Shin and foot of this toy robot are one hollow body in two halves; design the right leg's inner half. The foot carries about 4.3 N and holds its drive. 60,000 a year.

x is outward from the robot's middle, y rearward, z from 0.2 mm above the floor; the halves meet at x = 45.8 − 0.042 z.

- Knee: 8.7 mm pin at y 0, z 132. The thigh's hub reaches 17.6 mm inward of the joint plane; its tongue reaches 10 mm and turns with a radius of 31 mm.
- 3 mm pin, inner end at x 25.3, y −15, z 121, bringing up to 75 N.
- Drive, centred on x 44.6: 7.4 mm spigots at (y, z) (18.5, 11.5) and (−11, 34.8), shoulders at x 32.6. Wheels 24 mm across at y −27.5, z 11.8, reaching x 24.4.
- Heel roller: 14 mm across, y 37, z 6.8, reaching x 35.6; 3 mm pin ending at x 29.6.
- Round ankle cover, 24 mm, at y 9.5, z 29.
- Outer half: 5.5 mm screw bosses ending 15, 13 and 13 mm outward of the joint plane at (y, z) (−45, 12.6), (−12, 94), (17, 55).
- Instep panel: a 2 mm forked tongue enters from above on the joint plane and grips round this half's tube for the first boss.

Keep 8 mm from the robot's middle, and the sole 1.5 mm off the floor.

One shell from knee to toe leaves no ankle joint to work loose, and it holds drive, roller and knee in line. It is ABS, injection moulded and drawn inward, with 1.8 mm walls.

The knee cheek is 29 mm across and 3.4 mm thick. It begins 18 mm from the joint plane, which leaves the thigh's hub 0.4 mm. The hollow behind it has a radius of 32 mm, for a tongue of 31.

The drive needs no screws here: its spigots enter 7.55 mm tubes, and closing the halves traps it. Both small pins rest in blind sockets in the same way; 75 N there is only 6 N/mm². A rib under the roller pin's socket carries the heel's load into the sole.

The sole stays about 2 mm up, with windows for the wheels, 22.2 mm long at the joint plane and 19.9 mm at the inner end, and for the roller, 15.4 and 14.3 mm. The ankle cover has a recessed seat with one hole for its screw. The three main screws enter from this hidden side, and the front one's tube has square shoulders for the instep's barbs.

CAD program (FreeCAD, mm):

```python
"""Right shin inner. Drawn as the left leg's, with x outward, then mirrored: the result lies at negative x."""

import math
import FreeCAD as App
import Part
from FreeCAD import Vector

WALL = 1.8
DRAFT = 1.0
RIB_DRAFT = 0.6
FAR = 450
WELL_D, TUBE_D, BOSS_D, CLEAR_D, FLOOR, SPIGOT = 5.6, 8, 5.5, 3, 1.8, 1.2
SMALL_CLEAR_D = 2.6
TONGUE_T = 2
TONGUE_RIM = 1.5
EYE_D = 8.5
LEDGE = 0.3
HIP_Z = 188
KNEE_Z = 132
HIP_POSE = -5  # degrees forward
LINK_Y = -15
LINK_DROP = 11
LINK_PIN_D = 3
SEAM_X, SPLAY = 45.8, 2.4
TONGUE_W = 10
TONGUE_R = 31
HUB_W = 17.6
CHEEK_W = 21.4
CHEEK_D = 29
CAP_D = 24
CHEEK_WEB = [(-13, 128), (-13, 112), (10, 112), (11, 124)]
KNEE_NOTCH = [(-13.4, 150), (-13.4, 122), (-6, 113), (10.5, 113), (15, 121), (15, 150)]
KNEE_ARMOUR = ((0, -29, 114), (10.5, -28.5, 114), (0, -33.6, 106.5), (10.5, -33, 106.5), (0, -31.8, 90.3), (11, -31.2, 90), (21.3, -22.5, 113), (24.6, -20.6, 89.4), (21.8, -20.2, 86.3),
               (17, -20, 124), (21.6, -14, 126.6), (0, -14.5, 127.4), (0, -21, 124.8), (0, -21, 85.8), (0, 6, 86), (22, -3, 85), (26.5, -3, 89), (24, 5, 115), (0, 7, 115.6))
CALF = [(-10, 112), (-19, 86.4), (-2, 68.3, 30), (24.8, 62.8, 11), (24, 93, 58), (11.5, 114)]  # y, z
CALF_BEVEL, CALF_SIDE = [(-22, 5), (0, 4), (16, 3.2), (22.8, 0), (28.5, -4.8)], [(28.4, 58), (24.2, 89, 400), (20.7, 130)]
SHANK = (  # z, front, the side panel's front edge and its half width there, half width, rear
    (100, -30, -21.6, 21, 21.3, 22), (85, -28.2, -20.4, 21, 21.8, 23), (70, -26.8, -19, 20.8, 22.3, 25), (55, -27.3, -19, 20.3, 23.4, 29.3), (38, -29, -19.5, 20.2, 26.8, 37), (21, -30.5, -20, 21, 28.6, 42))
FOOT = (  # y, half width and height of the top edge and of the crease, half width at the sole; the foot is part of the shin shell, and the ankle is only a cap
    (-60, 13.6, 18.6, 19, 13.2, 19.6), (-35, 20.3, 30.2, 26, 23, 27.7), (-10, 24.6, 40, 28.9, 30.8, 31.2), (12, 25.4, 39, 29.4, 30.5, 31.6), (32, 23.6, 35, 27.6, 27.5, 30.3), (50, 16.5, 31, 20.5, 25, 23))
FOOT_SIDE = [(-57.6, 3), (-57.1, 13.5), (-55.3, 19.6), (-14, 39.5), (-5, 33.8), (26, 31.5), (43.8, 28.8, 3), (46.2, 3)]
SOLE_SIDE = [(-59, 2), (-58.7, 9), (-34, 9.4, 70), (-9, 17.2, 4), (9.5, 9.6, 19), (27, 16.6, 4), (47.6, 15.5, 2), (48, 2, 3)]
SOLE_RIM = 1.6
SHIN_PILLARS = [(-45, 12.6, 15), (-12, 94, 13), (17, 55, 13)]
ANKLE_Y = 9.5
ANKLE_Z = 29
ANKLE_W = 27.8
MODULE = 0.5
PINION_Z = 10
WHEEL_Z = 36
OUTPUT_Z = 34
WHEEL_D = 24
WHEEL_T = 8
WHEEL_W = 12.2
ROLLER_D = 14
ROLLER_W = 9
ROLLER_Y = 37
DRIVE_X = 44.6
AXLE_Y = -27.5
CASE_W = 12
MOTOR_W = 1.9
MOTOR_L = 25
MOTOR_CAP_L = 2
CASE_SCREWS = [(18.5, 11.5), (-11, 34.8)]
CASE_SPIGOT_D = 7.4
RISE = (HIP_Z - KNEE_Z) * (1 - math.cos(math.radians(HIP_POSE)))


def spot(axis, u, v, w):
    """The point at w along an axis; u and v are the two other coordinates, in the order x, y, z."""
    return {"X": Vector(w, u, v), "Y": Vector(u, w, v)}[axis]


def lean(length, degrees=DRAFT):
    return abs(length) * math.tan(math.radians(degrees))


def polar(radius, degrees, centre=(0, 0)):
    return centre[0] + radius * math.cos(math.radians(degrees)), centre[1] + radius * math.sin(math.radians(degrees))


def both(half):
    """A symmetric outline from its right half."""
    return [*half, *((-p[0], *p[1:]) for p in reversed(half) if p[0])]


def rect(u0, u1, v0, v1):
    return [(u0, v0), (u1, v0), (u1, v1), (u0, v1)]


def grown(outline, by):
    """An outline of corners (u, v) or (u, v, radius), moved outward."""
    points = [Vector(p[0], p[1], 0) for p in outline]
    hand = math.copysign(1, sum(a.cross(b).z for a, b in zip(points, points[1:] + points[:1])))
    moved = []
    for k, p in enumerate(points):
        a, b = (p - points[k - 1]).normalize(), (points[(k + 1) % len(points)] - p).normalize()
        corner = p + (a + b).cross(Vector(0, 0, hand)) * (by / (1 + a.dot(b)))
        radius = outline[k][2] if len(outline[k]) > 2 else 0
        moved.append((corner.x, corner.y, radius and max(radius + by * math.copysign(1, a.cross(b).z * hand), 0.2)))
    return moved


def contour(points, radii):
    """A closed wire through points, its corners rounded."""
    arcs, ends = [], []
    for k, (p, r) in enumerate(zip(points, radii)):
        if not r:
            ends.append((p, p))
            arcs.append([])
            continue
        a, b = (points[k - 1] - p).normalize(), (points[(k + 1) % len(points)] - p).normalize()
        half = a.getAngle(b) / 2
        start, end = p + a * (r / math.tan(half)), p + b * (r / math.tan(half))
        middle = p + (a + b).normalize() * (r / math.sin(half) - r)
        ends.append((start, end))
        arcs.append([Part.Arc(start, middle, end).toShape()])
    edges = []
    for k in range(len(points)):
        edges += arcs[k]
        edges.append(Part.LineSegment(ends[k][1], ends[(k + 1) % len(points)][0]).toShape())
    return Part.Wire(edges)


def tiers(axis, outline, levels):
    """An outline carried along an axis through levels (place, growth)."""
    rings = [(w, grown(outline, by)) for w, by in levels]
    return Part.makeLoft([contour([spot(axis, u, v, w) for u, v, _ in ring], [p[2] for p in ring]) for w, ring in rings], True, True)


def prism(axis, outline, start, end, draft=DRAFT):
    """A drafted extrusion: true to the outline at start, narrower at end."""
    return tiers(axis, outline, [(start, 0), (end, -math.copysign(lean(end - start, abs(draft)), draft))])


def turned(axis, at, profile):
    """A revolved profile of (diameter, place), closed along the axis unless it closes itself."""
    closed = profile[:-1] if profile[0] == profile[-1] else [(0, profile[0][1]), *profile, (0, profile[-1][1])]
    section = Part.Face(contour([spot(axis, at[0] + d / 2, at[1], w) for d, w in closed], [0] * len(closed)))
    return section.revolve(spot(axis, *at, 0), spot(axis, 0, 0, 1), 360)


def post(axis, at, d, start, end, draft=DRAFT):
    """A drafted pin or hole: d across at start, narrower at end."""
    return turned(axis, at, [(d, start), (d - 2 * math.copysign(lean(end - start, abs(draft)), draft), end)])


def block(x0, x1, y0, y1, z0, z1):
    return Part.makeBox(abs(x1 - x0), abs(y1 - y0), abs(z1 - z0), Vector(min(x0, x1), min(y0, y1), min(z0, z1)))


def facets(points, out=0.0):
    """The convex body round points, with every facet moved out by out, which is 0 or less."""
    planes = {}  # the corners of each facet, and its outward normal
    for i, a in enumerate(points):
        for j in range(i):
            for k in range(j):
                normal = (points[j] - a).cross(points[k] - a)
                if normal.Length < 1e-6:
                    continue
                normal.normalize()
                heights = [normal.dot(p - a) for p in points]
                if max(heights) > 1e-6:
                    if min(heights) < -1e-6:
                        continue
                    normal = normal * -1
                planes[tuple(n for n, h in enumerate(heights) if abs(h) < 1e-6)] = normal
    faces = []
    for corners, normal in planes.items():
        ring = [points[n] for n in corners]
        centre = sum(ring, Vector()) * (1 / len(ring))
        u = (ring[0] - centre).normalize()
        v = normal.cross(u)
        ring.sort(key=lambda p: math.atan2((p - centre).dot(v), (p - centre).dot(u)))
        faces.append(Part.Face(contour(ring, [0] * len(ring))))
    body = Part.Solid(Part.Shell(faces))
    if out:
        for corners, normal in planes.items():
            place = App.Placement(points[corners[0]] + normal * out, App.Rotation(Vector(0, 0, 1), normal))
            body = body.cut(block(-FAR, FAR, -FAR, FAR, 0, FAR).transformed(place.toMatrix()))
    return body


def bar(a, b, width):
    """The outline of a straight bar from a to b."""
    across = math.degrees(math.atan2(b[1] - a[1], b[0] - a[0])) + 90
    return [polar(width / 2, across, a), polar(-width / 2, across, a), polar(-width / 2, across, b), polar(width / 2, across, b)]


def wells(axis, way, pillars, floor=FLOOR):
    """The counterbores of screws whose heads lie toward way."""
    return [post(axis, (u, v), WELL_D, seat + way * floor, seat + way * 70, -RIB_DRAFT) for u, v, seat in pillars]


def tubes(axis, way, pillars):
    """The tubes round those counterbores, each with a socket for the other shell's boss."""
    profile = [(CLEAR_D, FLOOR + 0.5), (CLEAR_D, 0), (BOSS_D + 0.15, 0), (BOSS_D + 0.25, -SPIGOT), (TUBE_D, -SPIGOT), (TUBE_D + 2 * lean(70, RIB_DRAFT), 70)]
    return [turned(axis, (u, v), [(d, seat + way * w) for d, w in profile]) for u, v, seat in pillars]


def catch(pin, seam, side, eye, toward, d=EYE_D):
    """Two square shoulders on a pillar, for the barbs of a trim piece's forked tongue."""
    heel = polar(-LEDGE * d, toward, eye)
    outline = [polar(0.4 * d, toward + 90, eye), polar(d / 2 - 0.05, toward + 90, heel), polar(d / 2 - 0.05, toward - 90, heel), polar(0.4 * d, toward - 90, eye)]
    return prism(pin, outline, seam - side * 1.5, seam + side * 40, -RIB_DRAFT)


def tongue_slot(pin, seam, side, eye, toward, reach, d=EYE_D):
    """The notch in a shell's rim that such a tongue passes."""
    return prism(pin, bar(eye, polar(reach, toward, eye), d + 2 * TONGUE_RIM + 1.8), seam - side, seam + side * (TONGUE_T / 2 + 0.25), 3)


INNER = -1
KNEE_BORE = TUBE_D + 0.8
SEAM = App.Placement(Vector(SEAM_X, 0, 0), App.Rotation(Vector(0, 1, 0), -SPLAY))


def seam(z):
    return SEAM_X - z * math.tan(math.radians(SPLAY))


def leg_pillars(pillars):
    return [(y, z, seam(z) + w) for y, z, w in pillars]


def other_half(side):
    return block(0, -side * FAR, -FAR, FAR, -FAR, FAR).transformed(SEAM.toMatrix())


def leg_block(points, out=0.0):
    """A faceted block from points (half width, y, z) on one side of the seam."""
    return facets([Vector(seam(z) + s * w, y, z) for w, y, z in points for s in ((1, -1) if w else (1,))], out)


def smooth(wires):
    return Part.makeLoft(wires, True, False, False, 8)


def upright(sections):
    """A smooth loft through level outlines (width from the seam, y), given by their z."""
    return smooth([contour([Vector(seam(z) + w, y, z) for w, y, _ in outline], [0] * len(outline)) for z, outline in sections.items()])


def shank(out, stepped=False):
    """Hollow in front and flaring toward the ankle; its side panels stand behind a small step."""
    step = lambda edge: [(18.3, edge - 0.7), (18.5, edge + 0.5)] if stepped else []
    return upright({z: grown(both([(0, front), (10.5, front + 0.7), *step(edge), (at_edge, edge + 1.8), (half, 0), (half - 0.3, rear - 5), (half - 7.5, rear - 0.8), (0, rear)]), out)
                    for z, front, edge, at_edge, half, rear in SHANK})


def along_foot(section, out):
    """A loft from toe to heel; section makes half an outline (half width, z) of a row of FOOT."""
    wires = []
    for y, *row in FOOT:
        outline = grown(both(section(*row)), out)
        wires.append(contour([Vector(seam(z) + w, y, z) for w, z, _ in outline], [0] * len(outline)))
    return smooth(wires)


def shin_body(side, out):
    x = seam(15)
    profile = lambda outline: tiers("X", grown(outline, out), [(x - side * 40, lean(40, DRAFT)), (x + side * 40, -lean(40, DRAFT))])
    calf = tiers("X", CALF, [(side * (w + out * (w > 0) / 2), by + out) for w, by in CALF_BEVEL]).transformed(SEAM.toMatrix())
    body = leg_block(KNEE_ARMOUR, out).fuse(calf)
    body = body.common(prism("Y", [(p[0] + seam(p[1]), *p[1:]) for p in grown(both(CALF_SIDE), out)], -50, 50, 0))
    body = body.fuse(shank(out, stepped=not out))
    foot = along_foot(lambda top, z_top, crease, z_crease, low: [(low, -2), (crease, z_crease), (top, z_top), (top - 5, z_top + 3)], out)
    body = body.fuse(foot.common(profile(FOOT_SIDE)))
    sole = along_foot(lambda *row: [(row[-1] + SOLE_RIM, -2), (row[-1] + SOLE_RIM - 0.6, 22)], out)
    return body.fuse(sole.common(profile(SOLE_SIDE)))


def gear_centres():
    """(y, z) of the motor, the two compound gears and the axle."""
    axle = (AXLE_Y, WHEEL_D / 2 - RISE)
    second = polar(MODULE * (PINION_Z + OUTPUT_Z) / 2, 40, axle)
    first = polar(MODULE * (PINION_Z + WHEEL_Z) / 2, 0, second)
    return polar(MODULE * (PINION_Z + WHEEL_Z) / 2, 0, first), first, second, axle


def left_shin(side):
    knee, ankle, x, pillars = (0, KNEE_Z), (ANKLE_Y, ANKLE_Z), seam(KNEE_Z), leg_pillars(SHIN_PILLARS)
    ankle_x, (motor, *_, axle) = seam(ANKLE_Z) + side * ANKLE_W, gear_centres()
    roller = (ROLLER_Y, ROLLER_D / 2 - RISE)
    pins = [((LINK_Y, KNEE_Z - LINK_DROP), LINK_PIN_D + 0.1, x + side * (TONGUE_W + 0.6), 4.6), (roller, LINK_PIN_D + 0.15, DRIVE_X + side * (ROLLER_W + 0.5), 5.7)]  # sockets: place, bore, mouth, depth
    tube = lambda at, bore, mouth: turned("X", at, [(bore + by, DRIVE_X + side * (mouth + w)) for by, w in ((0, 0), (2.4, 0), (2.9, 22), (-0.5, 22), (0, 0))])

    outside = shin_body(side, 0)
    outside = outside.fuse(turned("X", knee, [(CHEEK_D, x + side * (HUB_W + 0.4)), (CHEEK_D - 0.3, x + side * (CHEEK_W - 1)), (CHEEK_D - 2.5, x + side * CHEEK_W)]))
    outside = outside.fuse(prism("X", CHEEK_WEB, x + side * (HUB_W + 0.4), x + side * (CHEEK_W - 0.6)))
    outside = outside.fuse(post("X", ankle, CAP_D + 1.1, ankle_x - side * 6, ankle_x))
    outside = outside.cut([post("X", knee, CAP_D + 0.4, x + side * CHEEK_W, x + side * 30, -DRAFT), post("X", ankle, CAP_D + 0.8, ankle_x, ankle_x + side * 12, -DRAFT)])
    outside = outside.cut([post("X", knee, KNEE_BORE, 5, 80, 0), post("X", ankle, SMALL_CLEAR_D, ankle_x - side * 5, ankle_x + side, 0)])
    outside = outside.cut(wells("X", -1, pillars))

    core = shin_body(side, -WALL)
    core = core.fuse(turned("X", ankle, [(CAP_D - 2.5, ankle_x - side * 9), (CAP_D - 3, ankle_x - side * WALL)]))
    core = core.cut(post("X", ankle, CAP_D + 3.5, ankle_x - side * WALL, ankle_x + side * 12, -DRAFT))
    core = core.fuse(other_half(side))
    core = core.fuse(post("X", knee, 2 * TONGUE_R + 2.1, x - side * 2, x + side * (TONGUE_W + 0.5), 3).common(prism("X", rect(-40, 4, 113, 150), x - side * 3, x + side * 20, 3)))
    core = core.fuse(prism("X", KNEE_NOTCH, x + side * (HUB_W + 0.4), x - side * 2, -3))
    core = core.fuse(prism("X", rect(axle[0] - 11.2, axle[0] + 11.2, -2, 6.5), DRIVE_X - side * 3, DRIVE_X + side * (WHEEL_W + WHEEL_T + 1), 3))  # windows in the sole
    core = core.fuse(prism("X", rect(ROLLER_Y - 7.8, ROLLER_Y + 7.8, -1, 6), DRIVE_X - side * 3, DRIVE_X + side * (ROLLER_W + 0.5), 3))
    core = core.fuse(tongue_slot("X", seam(15), side, SHIN_PILLARS[0][:2], 90, 20))
    core = core.cut(tubes("X", -1, pillars))
    core = core.cut(catch("X", seam(15), side, SHIN_PILLARS[0][:2], 90))
    core = core.cut([post("X", at, d + 2.4, mouth, mouth + side * 28, -RIB_DRAFT) for at, d, mouth, _ in pins])
    core = core.cut(prism("X", rect(ROLLER_Y - 1.9, ROLLER_Y + 1.9, 2.5, roller[1]), pins[1][2], pins[1][2] + side * 28, -RIB_DRAFT))
    core = core.fuse([post("X", at, d, mouth - side * 0.5, mouth + side * depth, RIB_DRAFT) for at, d, mouth, depth in pins])
    core = core.cut([tube(at, CASE_SPIGOT_D + 0.15, CASE_W + 0.1) for at in CASE_SCREWS])
    core = core.cut(tube(motor, 6, MOTOR_L + MOTOR_CAP_L - MOTOR_W + 0.2))  # keeps the motor in its sleeve in the half that the motor reaches into; idle in this one
    return outside.cut(core).removeSplitter()


piece = left_shin(INNER)

result = piece.mirror(Vector(0, 0, 0), Vector(1, 0, 0))
Part.show(result)
```
